This arm carries a hot plate out over a press table and takes 14.1 kN upward at its nose, 292 mm from the 79.94 mm column on which it swings by hand. Datum: the arm's flat underside, at the load's axis, y towards the column. The hub turns between a collar at z -66 and a cap at z 86, and needs grease through two 1/8 BSP nipples. A 30 x 40 mm post is pulled up against the underside by four M8 screws at x ±8, y ±11; a tray takes M6 at (±23, 40) and (±36.5, 150), and a guide post M10 at (0, 135). A 12 mm stop pin enters from below at (36, 230), and a small switch (two M3) and a cable clip (M4) sit on top near y 220. A cover with a neck 148 mm wide inside goes over it; 300 are made a year.

I make it a ductile-iron sand casting: a hollow, tapering beam and a cored hub come out in one piece, and the iron runs well on a greased steel column.

The bending moment grows towards the column, so the beam deepens from 51 to 82 mm and widens from 44 mm at the nose to the 120 mm hub. Pockets from below leave side walls about 12 mm thick. At the step into the hub, 180 mm from the load, the moment is 2.5 kNm; the faced underside ends there on R10 instead of a sharp corner.

The hub is 152 mm long. Its two 47 mm lands have centres 105 mm apart, so each takes 4.1 kNm / 0.105 m = 39 kN, or 10 MPa on 80 x 47 mm. An 86 mm chamber between them holds grease and saves boring. Powder coating covers the unmachined faces.

The model, in CadQuery:

```python
"""Swing head."""

import math
import cadquery as cq

G18 = 9.728  # G1/8 pipe thread, ISO 228
PITCH = {3: 0.5, 4: 0.7, 5: 0.8, 6: 1, 8: 1.25, 10: 1.5, 12: 1.75, G18: 0.907}
CLEAR = {3: 3.4, 4: 4.5, 5: 5.5, 6: 6.6, 8: 9, 10: 11}
CBORE_D = 14
DOWEL_TIGHT = 0.02  # dowel holes are reamed so much under size
STOCK = 3  # machining stock on the castings
COLUMN_Y = 292
COLUMN_D = 80
HUB_D, HUB_Z, HUB_TOP, HUB_LAND, HUB_CHAMBER = 120, 288, 440, 47, 86
STOP_R = 72
STOP_ANGLE = -60
STOP_D = 12
STOP_IN = 20
NIPPLES_Z = (312, 403)
GREASE_D = 4
BEAM_Z, BEAM_H, BEAM_WALL, BEAM_DRAFT = 354, 82, 12, 1.5  # hollow underneath
NOSE_Y, NOSE_W, NOSE_H, CROWN_Y, STEP_Y = -24, 44, 51, 185, (180, 212)
BEAM_POCKETS, CLEVIS_SEAT = ((30, 124), (146, 218)), 44
STEP_R = 10  # the beam's faced underside runs out into the hub's step on this radius
TRAY_SCREWS, TRAY_THREAD, SMALL_THREAD = [(s * x, y) for x, y in ((23, 40), (36.5, 150)) for s in (-1, 1)], 14, 8
SWITCH_X = 13
SWITCH_Y = 225.5
SWITCH_HOLES = [(-11.1, 5.15), (11.1, -5.15)]
SWITCH_PAD, SWITCH_PAD_Y, CABLE_CLIP = (64, 60), 226, (-9, 203)
SWITCH_SCREWS = [(SWITCH_X + x, SWITCH_Y + y) for x, y in SWITCH_HOLES]
CLEVIS_SCREWS = [(x, y) for y in (-11, 11) for x in (-8, 8)]
POST_Y = 135
POST_TAIL = 15


def tan(degrees):
    return math.tan(math.radians(degrees))


def polar(r, degrees):
    return r * math.cos(math.radians(degrees)), r * math.sin(math.radians(degrees))


def tap_drill(d):
    return round(d - PITCH[d], 1)


STOP_PIN = (polar(STOP_R, STOP_ANGLE)[0], COLUMN_Y + polar(STOP_R, STOP_ANGLE)[1])


def turned(*profile):
    """A round body from its (radius, z) corners."""
    return cq.Workplane("XZ").polyline(profile).close().revolve(360, (0, 0, 0), (0, 1, 0))


def drilled(d, depth):
    """A blind hole that ends in the drill's point."""
    return turned((0, 0), (d / 2, 0), (d / 2, -depth), (0, -depth - 0.3 * d))


def tapped(d, depth):
    """A blind thread, drilled three pitches deeper."""
    drill, end = tap_drill(d), depth + 3 * PITCH[d]
    return turned((0, 0), (d / 2, 0), (d / 2, -depth), (drill / 2, -depth), (drill / 2, -end), (0, -end - 0.3 * drill))


def upward(tool):
    return tool.rotate((0, 0, 0), (0, 1, 0), 180)


def rounded_polygon(*corners):
    """A polygon from its (x, y) corners; a third number rounds that corner."""
    points = [c[:2] for c in corners]
    shape = cq.Sketch().polygon(points + points[:1])
    for x, y, *r in corners:
        if r:
            shape = shape.reset().vertices(cq.selectors.NearestToPointSelector((x, y, 0))).fillet(r[0])
    return shape.reset()


def beam_half_width(y):
    return NOSE_W / 2 + (y - NOSE_Y) / (COLUMN_Y - NOSE_Y) * (HUB_D - NOSE_W) / 2


def head_body():
    """Its origin is on the beam's underside, over the plate's middle; pockets and bore are left to the cores."""
    top, bottom = HUB_TOP - BEAM_Z + STOCK, HUB_Z - BEAM_Z - STOCK
    side = polar(HUB_D / 2, -math.degrees(math.atan((HUB_D - NOSE_W) / 2 / (COLUMN_Y - NOSE_Y))))
    left, right = (-side[0], COLUMN_Y + side[1]), (side[0], COLUMN_Y + side[1])
    plan = (
        cq.Sketch()
        .segment(left, (-NOSE_W / 2, NOSE_Y))
        .segment((-NOSE_W / 2, NOSE_Y), (NOSE_W / 2, NOSE_Y))
        .segment((NOSE_W / 2, NOSE_Y), right)
        .arc(right, (0, COLUMN_Y + HUB_D / 2), left)
        .assemble()
        .vertices("<Y")
        .fillet(6)
        .reset()
    )
    parting = cq.Workplane("XY", origin=(0, 0, -STOCK))
    upper = parting.placeSketch(plan).extrude(top + STOCK, combine=False, taper=BEAM_DRAFT)
    lower = parting.placeSketch(plan).extrude(bottom + STOCK, combine=False, taper=BEAM_DRAFT)
    profile = rounded_polygon(
        (NOSE_Y - 1, -STOCK),
        (STEP_Y[0], -STOCK, 15),
        (STEP_Y[1], bottom),
        (COLUMN_Y + HUB_D, bottom),
        (COLUMN_Y + HUB_D, BEAM_H),
        (CROWN_Y, BEAM_H, 100),
        (NOSE_Y - 1, NOSE_H),
    )
    elevation = cq.Workplane("YZ").placeSketch(profile).extrude(HUB_D, both=True)
    boss_r, boss_h = (HUB_D - 10) / 2, top - BEAM_H
    boss = turned((0, BEAM_H), (boss_r + boss_h * tan(5), BEAM_H), (boss_r, top), (0, top)).translate((0, COLUMN_Y, 0))
    pad = (
        cq.Workplane("XY", origin=(0, SWITCH_PAD_Y, BEAM_H - 1))
        .placeSketch(cq.Sketch().rect(*SWITCH_PAD).vertices().fillet(4).reset())
        .extrude(top - BEAM_H + 1, taper=5)
    )
    return upper.union(lower).intersect(elevation).union(boss).union(pad)


def beam_pockets():
    """Each rises from the lowest face that it breaks through."""
    pockets = []
    for (y0, y1), start in zip(BEAM_POCKETS, (-STOCK, HUB_Z - BEAM_Z - STOCK)):
        w0, w1 = beam_half_width(y0) - BEAM_WALL, beam_half_width(y1) - BEAM_WALL
        roof = NOSE_H + (y0 - NOSE_Y) / (CROWN_Y - NOSE_Y) * (BEAM_H - NOSE_H) - BEAM_WALL + 2
        outline = rounded_polygon((-w0, y0, 10), (w0, y0, 10), (w1, y1, 10), (-w1, y1, 10))
        pockets.append(
            cq.Workplane("XY", origin=(0, 0, start))
            .placeSketch(outline)
            .extrude(roof - start, taper=1.5)
            .faces(">Z")
            .edges()
            .fillet(5)
        )
    return pockets


def hub_bore(d, prints=0):
    """The hub's bore at diameter d, with its grease chamber between two lands."""
    z0, z1 = HUB_Z - BEAM_Z, HUB_TOP - BEAM_Z
    return turned(
        (0, z0 - prints),
        (d / 2, z0 - prints),
        (d / 2, z0 + HUB_LAND - (COLUMN_D - d) / 2),
        (HUB_CHAMBER / 2, z0 + HUB_LAND + 3),
        (HUB_CHAMBER / 2, z1 - HUB_LAND - 3),
        (d / 2, z1 - HUB_LAND + (COLUMN_D - d) / 2),
        (d / 2, z1 + prints),
        (0, z1 + prints),
    ).translate((0, COLUMN_Y, 0))


NIPPLES = [(0, COLUMN_Y + HUB_D / 2 - abs(z - BEAM_Z + STOCK) * tan(BEAM_DRAFT) + 0.2, z - BEAM_Z) for z in NIPPLES_Z]

head = head_body()
for sand in beam_pockets():
    head = head.cut(sand)

# faced for the tray and the clevis
facing = rounded_polygon((NOSE_Y - 1, 0), (STEP_Y[0], 0, STEP_R), (STEP_Y[0], -2 * STEP_R), (NOSE_Y - 1, -2 * STEP_R))
head = head.cut(cq.Workplane("YZ").placeSketch(facing).extrude(HUB_D, both=True))

# the hub's end faces
head = head.intersect(
    cq.Workplane("XY", origin=(0, 0, HUB_Z - BEAM_Z)).box(1000, 1000, HUB_TOP - HUB_Z, centered=(True, True, False))
)
head = head.cut(hub_bore(COLUMN_D, STOCK))

head = (
    head.copyWorkplane(cq.Workplane("XY", origin=(0, 0, BEAM_H)))
    .pushPoints(CLEVIS_SCREWS)
    .cboreHole(CLEAR[8], CBORE_D, BEAM_H - CLEVIS_SEAT)
)
for x, y in TRAY_SCREWS:
    head = head.cut(upward(tapped(6, TRAY_THREAD)).translate((x, y, 0)))
head = head.cut(upward(tapped(10, POST_TAIL + 3)).translate((0, POST_Y, 0)))
head = head.cut(upward(drilled(STOP_D - DOWEL_TIGHT, STOP_IN + 1)).translate((*STOP_PIN, HUB_Z - BEAM_Z)))
for x, y in SWITCH_SCREWS:
    head = head.cut(tapped(3, SMALL_THREAD).translate((x, y, HUB_TOP - BEAM_Z)))
head = head.cut(tapped(4, SMALL_THREAD).translate((*CABLE_CLIP, HUB_TOP - BEAM_Z)))

for place in NIPPLES:  # 1/8 BSP grease ports
    port = tapped(G18, SMALL_THREAD).union(cq.Workplane("XY").circle(GREASE_D / 2).extrude(-HUB_D / 4))
    head = head.cut(port.rotate((0, 0, 0), (1, 0, 0), -90).translate(place))

result = head
```
